- Tube through the middle of a robot wrist joint. It leads up to two cables, 3.2 and 2.5 mm thick, and carries the output's angle back to an encoder.
- Positions from the joint's mouth, inward.
- Fixed in the output flange, whose 12 mm bore runs from −3 to 7.5. The flange's outer side is open.
- Passes through a motor shaft with a 13 mm bore that spins at 3,000 rpm, and through a plastic bush there, 12.04 mm inside, at 69.6 to 79.6.
- The encoder ring has a 12 mm bore, slides on from the far end and clamps between 88.4 and 95.4.
- Turns ±175°; only friction loads it.
- Dew can reach the inside.
- 60 a year.

With no real load, the wall can be thin and the cables get the room. A 12 mm tube with a 10 mm bore takes 3.2 + 2.5 = 5.7 mm of cable side by side and lets the cores twist.

I turn it from 303 stainless bar and drill it through. It needs no coat against dew, which would upset the fits.

The flange end has a head, 15 mm across and 1.5 mm thick, that stops against the flange at −3. Behind it 12.03 mm is pressed in over 10.5 mm. The head has to be at this end, because the rest must pass the motor shaft's bore.

From 8 mm on, the tube is a plain 11.94 mm. It runs free in the bush, and the encoder ring can slide on, be set and come off again. It ends at 95.4, flush with the clamp. A 0.8 mm chamfer inside the head keeps the cables off a sharp edge.

The part in CadQuery (millimetres):

```python
"""Small hollow shaft."""

import cadquery as cq


class Small:
    """J4 and J5, laid out like the large joint. Inside."""

    # Hat-type strain wave unit of size 14, which bears 74 N m against 28
    spline_z, spline_w, bearing_w, hat_w = 12, 6, 15, 2.5
    nose_seal = (15, 21, 3)
    ball = (17, 26, 5)
    stator_l = 17
    hollow_d, hollow_tight = 12, 0.03
    post_l = 20


GAP = 1
BOARD_T = 1.6
DISH_Z = -3
ENCODER_L, ENCODER_GAP = 2, 1.3  # a ring stands off the board by its reader's 0.9 and 0.4 of air
CLAMP_HUB = (5, 7)

# the joint's stack, from its mouth inward
j = Small
j.nose_seal_z = j.spline_z - j.nose_seal[2]
j.nose_room_z = j.nose_seal_z - 1.5
j.bearing_z = j.spline_z + j.spline_w
j.hat_z = j.bearing_z + j.bearing_w
j.web_z = j.hat_z + j.hat_w
j.front_ball_z = j.web_z - 2
j.stator_z = j.front_ball_z + j.ball[2] + GAP
j.rear_ball_z = j.stator_z + j.stator_l + 0.5
j.brake_z = j.rear_ball_z + j.ball[2] + 1.5
j.board_z = j.brake_z + j.post_l
j.board_top = j.board_z + BOARD_T
j.output_encoder_z = j.board_top + ENCODER_GAP
j.hollow_bore = j.hollow_d - 2


def hollow_shaft(j):
    """Carries the cables, and the output's angle back through the board to its encoder; its head end is pressed into the flange, and its tail is plain."""
    r, bore, head, seat, end = j.hollow_d / 2, j.hollow_bore / 2, DISH_Z - 1.5, j.nose_room_z, j.output_encoder_z + ENCODER_L + CLAMP_HUB[1]
    profile = [
        (bore, head + 0.8),
        (bore + 0.8, head),
        (r + 1.5, head),
        (r + 1.5, DISH_Z),
        (r + j.hollow_tight / 2, DISH_Z),
        (r + j.hollow_tight / 2, seat),
        (r - 0.03, seat + 0.5),
        (r - 0.03, end - 0.3),
        (r - 0.03 - 0.3, end),
        (bore + 0.3, end),
        (bore, end - 0.3),
    ]
    return cq.Workplane("XZ").polyline(profile).close().revolve(360, (0, 0, 0), (0, 1, 0))


result = hollow_shaft(Small)
```
